- Connects the spline nut of a telescopic shaft to the carbon tube below it. Peak torque 27.4 Nm, both ways: the drive's 24 Nm over cos 29°, the most that the joint above bends.
- Datum: the sleeve's top face; distances run down.
- Nut: 32 mm outside, from 12 to 72 mm. A 4 × 4 × 25 key is centred at 42 mm and reaches 17.5 mm from the axis. The nut's oil hole is opposite, at the same height.
- Above the nut, a cap with a 12 mm spigot holds it down with three M3 screws on a 40 mm circle, one of them opposite the key.
- Tube: 30 × 26 mm, beginning at 80 mm. It has a 3 mm hole 17 mm from its end, 210 degrees anticlockwise from the key as seen from above, which sets the angle between the shaft's two joints.
- A 25.6 mm stop on the spline bar travels inside the tube up to the nut.
- The nut is greased in place. The whole shaft swings fast, so keep it light.
- 60 a year.

The key carries the torque: 27.4 / 0.016 = 1,710 N. The set screw's hole at 48 mm cuts 4.5 mm out of each flank of the keyway, which leaves about 16.5 × 1.5 mm, or 69 MPa, which 6061 bears. The keyway is broached from the top and runs out in a cross hole at 60 mm. That hole is M6, drilled 5 mm, since the keyway is 4.02 mm wide: in an M4 hole, drilled 3.3 mm, the broach's corners would not run free.

Both bores share one axis on the lathe. The nut's bore is 32.02 mm and ends on a step at 72 mm, with a 26.5 mm passage for the stop. The tube's socket is 30 mm deep, with 0.1 mm all round for epoxy; at full torque the bond sees only 0.6 MPa. A 3 mm pin secures it and sets the angle.

The upper body is 49 mm thick, for the M3 threads beside the nut. Below it tapers to 38 mm, since only the tube is left to hold. An M6 set screw bears on the key and another, M6 × 8, on the nut, against rattle. An M6 hole over the oil hole takes a flush grease nipple.

CAD program (FreeCAD, mm):

```python
"""Sleeve."""

import FreeCAD as App
import Part
from FreeCAD import Vector
from math import cos, radians, sin

EDGE = 0.5  # lead-in chamfer of turned edges and seats
SLIP = 0.04  # half of it widens the nut's bore and the keyway, for a sliding fit
PIN_GRIP = 0.02  # the hole of a dowel is so much under
BOND = 0.2  # on diameter, for epoxy
PITCH = {3: 0.5, 4: 0.7, 5: 0.8, 6: 1, 8: 1.25, 10: 1.5, 12: 1.75}
BAR_NUT_D = 32
BAR_NUT_LENGTH = 60
BAR_NUT_SINK = 12
NUT_KEY_W = 4
SLEEVE_KEYWAY = 17.7
BAR_NUT_END = BAR_NUT_SINK + BAR_NUT_LENGTH
SLEEVE_D = 49
SLEEVE_BODY = 68
SLEEVE_TAPER = 86
SLEEVE_LENGTH = 110
SLEEVE_END_D = 38
SLEEVE_SOCKET = 30
SLEEVE_SCREW_AT, SLEEVE_LOCK_AT, SLEEVE_KEY_ANGLE = 48, 60, -120  # one set screw bears on the key, the other on the nut
SLEEVE_GROOVES, SLEEVE_GROOVE_W, SLEEVE_GROOVE_D = (-93, -101), 2, 37
WIPER_PCD = 40
WIPER_THREAD = 8
NIPPLE_ANGLE = 180
NIPPLE_SPOT_D = 9
NIPPLE_SPOT = 0.5
SHAFT_TUBE_D, SHAFT_TUBE_BORE = 30, 26
TUBE_PIN_D, TUBE_PIN_LENGTH, TUBE_PIN_AT, TUBE_PIN_ANGLE = 3, 5, 17, 90  # one at each end keeps the two cardan joints in phase
CLEAR = 1  # cutters start this far outside the surface


def polar(radius, angle):
    return radius * cos(radians(angle)), radius * sin(radians(angle))


def circle_of(pcd, count, start=0):
    return [polar(pcd / 2, start + 360 * i / count) for i in range(count)]


WIPER_SCREWS = circle_of(WIPER_PCD, 3, 60)


def drilled(x, y, diameter, depth):
    """A hole down from the top face."""
    return Part.makeCylinder(diameter / 2, depth + CLEAR, Vector(x, y, -depth))


def radial(angle, radius, z, diameter, depth):
    """A hole toward the z axis, its depth measured from radius."""
    return Part.makeCylinder(diameter / 2, depth + CLEAR, Vector(*polar(radius + CLEAR, angle), z),
                             Vector(*polar(-1, angle), 0))


def sleeve_section():
    """Half the section of the turned piece, with its square outer corners broken."""
    socket = SLEEVE_SOCKET - SLEEVE_LENGTH
    end, body = SLEEVE_END_D / 2, SLEEVE_D / 2
    tube = (SHAFT_TUBE_D + BOND) / 2
    waist = (SHAFT_TUBE_BORE + 0.5) / 2
    nut = (BAR_NUT_D + SLIP / 2) / 2
    seat_edge = min(EDGE, (tube - waist) / 4)
    points = [
        (end - EDGE, -SLEEVE_LENGTH),
        (end, -SLEEVE_LENGTH + EDGE),
        (end, -SLEEVE_TAPER),
        (body, -SLEEVE_BODY),
        (body, -EDGE),
        (body - EDGE, 0),
        (nut + EDGE, 0),
        (nut, -EDGE),
        (nut, -BAR_NUT_END),
        (waist + EDGE, -BAR_NUT_END),
        (waist, -BAR_NUT_END - EDGE),
        (waist, socket + seat_edge),
        (waist + seat_edge, socket),
        (tube, socket),
        (tube, -SLEEVE_LENGTH + EDGE),
        (tube + EDGE, -SLEEVE_LENGTH),
    ]
    return Part.Face(Part.makePolygon([Vector(r, 0, z) for r, z in points + points[:1]]))


def make_sleeve():
    """Its keyway lies toward +x, and runs out in the lower set screw's hole."""
    sleeve = sleeve_section().revolve(Vector(0, 0, 0), Vector(0, 0, 1), 360)
    cutters = []
    for z in SLEEVE_GROOVES:
        base = Vector(0, 0, z - SLEEVE_GROOVE_W / 2)
        ring = Part.makeCylinder(SLEEVE_D / 2, SLEEVE_GROOVE_W, base)
        cutters.append(ring.cut(Part.makeCylinder(SLEEVE_GROOVE_D / 2, SLEEVE_GROOVE_W, base)))

    key_w = NUT_KEY_W + SLIP / 2
    cutters.append(Part.makeBox(SLEEVE_KEYWAY, key_w, SLEEVE_LOCK_AT + CLEAR, Vector(0, -key_w / 2, -SLEEVE_LOCK_AT)))

    # a blind thread is drilled two and a half pitches deeper
    for x, y in WIPER_SCREWS:
        cutters.append(drilled(x, y, 3, WIPER_THREAD))
        cutters.append(drilled(x, y, 3 - PITCH[3], WIPER_THREAD + 2.5 * PITCH[3]))

    cutters.append(radial(0, SLEEVE_D / 2, -SLEEVE_SCREW_AT, 6, SLEEVE_D / 2))
    cutters.append(radial(0, SLEEVE_D / 2, -SLEEVE_LOCK_AT, 6, SLEEVE_D / 2))  # its 5 mm drill is wider than the keyway, and frees the broach's corners

    nipple_z = -BAR_NUT_SINK - BAR_NUT_LENGTH / 2
    cutters.append(radial(NIPPLE_ANGLE, SLEEVE_D / 2, nipple_z, NIPPLE_SPOT_D, NIPPLE_SPOT))
    cutters.append(radial(NIPPLE_ANGLE, SLEEVE_D / 2 - NIPPLE_SPOT, nipple_z, 6, SLEEVE_D / 2))

    cutters.append(radial(TUBE_PIN_ANGLE - SLEEVE_KEY_ANGLE, SLEEVE_END_D / 2,
                          SLEEVE_SOCKET - SLEEVE_LENGTH - TUBE_PIN_AT, TUBE_PIN_D - PIN_GRIP, TUBE_PIN_LENGTH))
    for cutter in cutters:
        sleeve = sleeve.cut(cutter)
    return sleeve


result = make_sleeve()
Part.show(result)
```
